- One of four spacers that hold the lens carrier under the lid of an aerial camera.
- Distance to keep between the carrier's upper face and the lid's underside: 80.5. The four must match, as they set the aim of five lenses.
- Both neighbours have 3.4 holes for M3 screws: the lid is 3 thick, the carrier 2.
- A data unit's edge passes 13 from one post's axis.
- Carried mass: 0.8 kg on the four. At three times its weight, that is 6 N each, along the post or sideways.
- Motor vibration; dry inside a housing.
- Number needed: 480 a year.

Length is what matters here. 80.5 mm is not a usual standoff length, so the posts are turned from 6061 bar, which also lets all four be faced to the same size.

- The diameter is 6 mm. With a side load of 6 N and both ends held, bending is 6 × 40 = 240 N mm. At the threaded ends that gives about 12 MPa.
- It leaves 1.5 mm of wall round an M3 thread and 10 mm to the data unit.
- Each end has an M3 thread 8 mm deep. An M3 × 8 screw reaches 5 mm into it through the lid and 6 mm through the carrier.
- The threads are blind, so the middle of the post stays solid.
- Chamfers of 0.3 mm take off the burrs, so that the faces seat flat.

The model, in CadQuery:

```python
"""Carrier post."""

import cadquery as cq
from math import cos, radians, sin, tan

PITCH = {3: 0.5, 4: 0.7}
DRILL_POINT = 118
FORK_THREAD = 8
CAMERA_H = 155
BAY_IN = 50
LENS_TILT, LENS_R = 32, 70  # the side lenses see out to 45 degrees from plumb
LENS_BACK = 4
CORE = (40, 40, 22)
LENS_L = 30
CARRIER_T = 2
CAMERA_DISH = dict(tilt=LENS_TILT, flat=22.7, rise=23.5)
CARRIER_POST_D = 6


def lathed(points):
    """A solid of revolution about z through points (radius, z)."""
    return cq.Workplane("XZ").polyline(points).close().revolve(360, (0, 0, 0), (0, 1, 0))


def point_height(d):
    return d / 2 / tan(radians(DRILL_POINT / 2))


def tap_drill_depth(d, depth):
    return depth + 3 * PITCH[d]


def tapped(d, depth):
    """The room of a blind thread that goes down from z = 0."""
    core, end = d - PITCH[d], tap_drill_depth(d, depth)
    return lathed([(0, 0), (d / 2, 0), (d / 2, -depth), (core / 2, -depth), (core / 2, -end), (0, -end - point_height(core))])


def core_seat():
    """The seat of an oblique core as (radius, z), with z pointing inward."""
    rise = (LENS_R - BAY_IN) * tan(radians(LENS_TILT))
    reach = LENS_BACK + LENS_L + CORE[2]
    return LENS_R - reach * sin(radians(LENS_TILT)), rise + reach * cos(radians(LENS_TILT))


def dish_height(seat, dish):
    """The height of a carrier's middle, from the seat of an oblique core on its flap."""
    radius, z = seat
    return z - (radius - dish["flat"]) * tan(radians(dish["tilt"]))


CARRIER_Z = dish_height(core_seat(), CAMERA_DISH)
CARRIER_POST_L = CAMERA_H - CARRIER_Z - CAMERA_DISH["rise"] - CARRIER_T

thread = tapped(3, FORK_THREAD)

post = (
    cq.Workplane("XY")
    .circle(CARRIER_POST_D / 2)
    .extrude(CARRIER_POST_L)
    .edges("%CIRCLE")
    .chamfer(0.3)
    .cut(thread.translate((0, 0, CARRIER_POST_L)))
    .cut(thread.rotate((0, 0, 0), (1, 0, 0), 180))
)

result = post
```
